Lower right side of a small milling machine's cabin. Datum: cabin front (y), floor (z), outer side face (distances inward).
- Front: welded to a trim that runs from the side face at y 168 to 20.6 mm inward at y 0, with a foot radius of 138 mm.
- Rear leg: M5 threads 72 mm inward, at z 220, 290, 530 and 600, facing the rear at y 1,288.
- The upper wall stands on it at z 796, with M5 screws 19.5 mm inward at y 330, 900, 1,159 and 1,230.
- A flush door, 439 x 298 mm, fills y 409 to 848 and z 134 to 432. It hangs on this wall: two hinges, and a post from z 62 to 740 that backs them, are welded to the inside between y 366 and 400.
- A chiller blows out at y 955 to 1,165, z 161 to 409.
- Two M8 screws for an outside bracket pass outward from the stand at y 250, z 730 and 770.
- An M5 stud for the wall's protective earth is pressed in from the rear, 22.5 mm inward at z 724, and points forward.
- Pallet forks enter between y 328 and 1,054, under bearers 37 mm up.
- 300 a year.

A panel this size with only straight bends suits laser and press brake, and needs no tooling of its own. I use 2 mm steel, powder-coated after the trim, the door's hinges and their post are welded on.

One sheet makes the side. A 7 degree bend at y 168 brings the front edge in to the trim, and at the rear it returns 87 mm inward to reach the leg's screws. A 35 mm flange along the top carries the upper wall and stiffens the long edge.

The door's opening leaves a gap of 2.5 mm all round. Behind it, 56 slots of 46 x 13 mm let the chiller's air out, about 330 cm² in all. The lower edge is 12 mm off the floor and rises to 46 mm where the forks enter, so they meet the bearers before the sheet. The bracket's screws get 10 mm holes, since the stand and not the wall takes their load.

The part in build123d (millimetres):

```python
"""Right lower wall. x runs outward from the cabin's middle, so the outer side face lies at x = 402.5; y runs back from the cabin's front, and z up from the floor."""

import math
from functools import cache
from build123d import *

RIGHT, LEFT, BACK, FRONT, UP, DOWN = (1, 0, 0), (-1, 0, 0), (0, 1, 0), (0, -1, 0), (0, 0, 1), (0, 0, -1)
CUT = Mode.SUBTRACT


def grid(xs, ys, zs):
    """Every point with one of these x, y and z."""
    listed = lambda v: v if isinstance(v, (list, tuple, range)) else [v]
    return [(x, y, z) for x in listed(xs) for y in listed(ys) for z in listed(zs)]


def pair(half, middle=0):
    return (middle - half, middle + half)


def row(count, pitch, middle=0):
    return [middle + (k - (count - 1) / 2) * pitch for k in range(count)]


def shifted(points, way, by):
    return [tuple(Vector(p) + Vector(way) * by) for p in points]


def sin(degrees):
    return math.sin(math.radians(degrees))


def tan(degrees):
    return math.tan(math.radians(degrees))


PANEL_HOLE = 7  # an M5 screw across bends and welds
HALF_WIDTH, DEPTH, HEIGHT = 402.5, 1290, 1880
SHEET = 2
PANEL = 345  # half the width of the dark front panels
FACET = 7  # the side walls turn in by this angle toward their front edges
CREASE = 168
SKIRT, SKIRT_NOTCH = 12, 46
SKIRT_CORNERS = (288, 328, 1054, 1102)
FOOT_RADIUS = 138
SEAM = 796
INSIDE = HALF_WIDTH - SHEET
SEAM_FLANGE, REAR_OPENING = 35, 315
SEAM_SCREWS = grid(383, (330, 900, 1230), SEAM - SHEET)  # driven from below
BULKHEAD_Y = 1141
BULKHEAD_FEET, BULKHEAD_HEADS = (grid(383, BULKHEAD_Y + 18, z) for z in (SEAM - SHEET, HEIGHT))
VENT_SLOT, VENT_COLUMNS, VENT_ROWS = (46, 13), row(4, 55, 1038), row(14, 21, 294)
STRIP_DEPTH = 14
STRIP_Z = 688
DOOR_Y, DOOR_Z, DOOR_GAP = (409, 848), (134, 432), 2.5
POST_Y = 250
POST_SCREWS = grid(INSIDE - 40, POST_Y, (730, 770))
TUBE = 60
LEG_X = INSIDE - 40 - TUBE / 2
LEG_Z = (62, 677)
FLOOR_SHEET = 3
FLOOR_TOP = LEG_Z[0] + TUBE + FLOOR_SHEET
WALL_SCREW_Z, REAR_SCREW_Z = (220, 600), (290, 530)
CABINET_Y = (1150, 1380)
EARTH_STUDS = {"Cabinet": ((150, CABINET_Y[0], 1000), BACK, RIGHT, SHEET), "Cabinet cover": ((120, CABINET_Y[1], 1160), FRONT, LEFT, SHEET),
               "Control panel": ((30, STRIP_DEPTH, STRIP_Z), BACK, RIGHT, SHEET), "Floor plate": ((-40, 1130, FLOOR_TOP - FLOOR_SHEET), UP, BACK, FLOOR_SHEET),
               "Rear cover": ((-180, DEPTH + SHEET, 730), FRONT, RIGHT, SHEET),
               **{f"{hand} {part} wall": ((side * 380, DEPTH, z), FRONT, DOWN, SHEET) for hand, side in (("Right", 1), ("Left", -1)) for part, z in (("lower", 724), ("upper", 900))}}


def outline(corners):
    """A face through corners (u, v), or (u, v, radius) where they are rounded."""
    points, spans = [Vector(*c[:2]) for c in corners], []
    for k, corner in enumerate(corners):
        here, radius = points[k], corner[2] if len(corner) > 2 else 0
        before, after = (points[k - 1] - here).normalized(), (points[(k + 1) % len(points)] - here).normalized()
        half = before.get_angle(after) / 2
        run, rise = (radius / tan(half), radius / sin(half) - radius) if radius else (0, 0)
        spans.append((here + before * run, here + (before + after).normalized() * rise if radius else None, here + after * run))
    edges = []
    for (start, middle, end), following in zip(spans, spans[1:] + spans[:1]):
        edges += [Edge.make_three_point_arc(start, middle, end)] if middle is not None else []
        edges += [Edge.make_line(end, following[0])] if (end - following[0]).length > 1e-6 else []
    return Face(Wire(edges))


def rectangle(us, vs, radius=0):
    return [(us[0], vs[0], radius), (us[1], vs[0], radius), (us[1], vs[1], radius), (us[0], vs[1], radius)]


def sketch_plane(axis, at):
    return {"X": Plane.YZ.offset(at), "Y": Plane.XZ.offset(-at), "Z": Plane.XY.offset(at)}[axis]


def sketch_on(axis, at, corners):
    """The outline square to an axis. Its corners are (y, z) on X, (x, z) on Y and (x, y) on Z."""
    return sketch_plane(axis, at) * outline(corners)


def prism(axis, span, corners, mode=Mode.ADD):
    extrude(sketch_on(axis, span[0], corners), amount=span[1] - span[0], dir={"X": RIGHT, "Y": BACK, "Z": UP}[axis], mode=mode)


def bosses(points, way, diameter, length, mode=Mode.ADD):
    with Locations(*[Plane(p, z_dir=way) for p in points]):
        Cylinder(diameter / 2, length, align=(Align.CENTER, Align.CENTER, Align.MIN), mode=mode)


def holes(points, way, diameter, depth):
    bosses(points, way, diameter, depth, CUT)


def slots(axis, span, centres, size, radius):
    extrude([sketch_on(axis, span[0], rectangle(pair(size[0] / 2, u), pair(size[1] / 2, v), radius)) for u, v in centres],
            amount=span[1] - span[0], dir={"X": RIGHT, "Y": BACK, "Z": UP}[axis], mode=CUT)


def sheet_section(corners, t):
    """The section of a bent sheet, from the face that lies outside its first bend. A bend has an inner radius of t, unless its corner gives that face's radius."""
    points = [Vector(*c[:2]) for c in corners]
    ways = [(b - a).normalized() for a, b in zip(points, points[1:])]
    turns = [math.copysign(1, a.cross(b).Z) for a, b in zip(ways, ways[1:])]
    inward = [Vector(-w.Y, w.X) * turns[0] for w in ways]
    near, far = [corners[0][:2]], [tuple(points[0] + inward[0] * t)[:2]]
    for corner, here, turn, a, b in zip(corners[1:], points[1:], turns, inward, inward[1:]):
        outer = turn == turns[0]
        radius = corner[2] if len(corner) > 2 else 2 * t if outer else t
        near.append((here.X, here.Y, radius))
        far.append((*tuple(here + (a + b) * (t / (1 + a.dot(b))))[:2], radius - t if outer else radius + t))
    return [*near, corners[-1][:2], tuple(points[-1] + inward[-1] * t)[:2], *reversed(far)]


def folded(axis, span, corners, t=SHEET):
    prism(axis, span, sheet_section(corners, t))


def flange(start, end, back, out, length, t=SHEET):
    """Bends a flange off the edge from start to end of a sheet's outer face, with a relief at each end. back points into the sheet, out along the flange."""
    across, run = Vector(back).cross(Vector(out)), Vector(end) - Vector(start)
    plane = Plane(start if run.dot(across) > 0 else end, x_dir=back, z_dir=across)
    extrude(plane.offset(-t) * outline(rectangle((-t, 2.5 * t), (0, 2.5 * t))), amount=run.length + 2 * t, dir=across, mode=CUT)
    extrude(plane * outline(sheet_section([(3 * t, 0), (0, 0), (0, length)], t)), amount=run.length, dir=across)


def facet_x(y, crease):
    return HALF_WIDTH - (crease - y) * tan(FACET)


def wall_plan(front, crease):
    return [(facet_x(front - 3, crease), front - 3), (HALF_WIDTH, crease), (HALF_WIDTH, DEPTH), (REAR_OPENING, DEPTH)]


def earth_hole(sheet):
    point, way, _, thickness = EARTH_STUDS[sheet]
    holes([point], way, 5, thickness)


@cache
def lower_wall():
    with BuildPart() as wall:
        folded("Z", (SKIRT, SEAM - 0.5), wall_plan(0, CREASE))
        prism("X", (PANEL, HALF_WIDTH + 1), [(0, SEAM), (0, SKIRT, FOOT_RADIUS), (FOOT_RADIUS, SKIRT), (FOOT_RADIUS, 0), (-9, 0), (-9, SEAM)], CUT)
        a, b, c, d = SKIRT_CORNERS
        prism("X", (INSIDE - 1, HALF_WIDTH + 1), [(a, 0), (a, SKIRT), (b, SKIRT_NOTCH, 12), (c, SKIRT_NOTCH, 12), (d, SKIRT), (d, 0)], CUT)
        flange((HALF_WIDTH, CREASE + 8, SEAM), (HALF_WIDTH, DEPTH - 9, SEAM), DOWN, LEFT, SEAM_FLANGE)
        slots("X", (INSIDE, HALF_WIDTH), [(y, z) for y in VENT_COLUMNS for z in VENT_ROWS], VENT_SLOT, 2)
        holes(SEAM_SCREWS + BULKHEAD_FEET, UP, PANEL_HOLE, SHEET)
        holes(grid(LEG_X, DEPTH, WALL_SCREW_Z + REAR_SCREW_Z), FRONT, PANEL_HOLE, SHEET)
        earth_hole("Right lower wall")
    return wall.part


with BuildPart() as wall:
    add(lower_wall())
    prism("X", (INSIDE, HALF_WIDTH), rectangle((DOOR_Y[0] - DOOR_GAP, DOOR_Y[1] + DOOR_GAP), (DOOR_Z[0] - DOOR_GAP, DOOR_Z[1] + DOOR_GAP), 2), CUT)
    holes(shifted(POST_SCREWS, RIGHT, 40), RIGHT, 10, SHEET)

result = wall.part
```
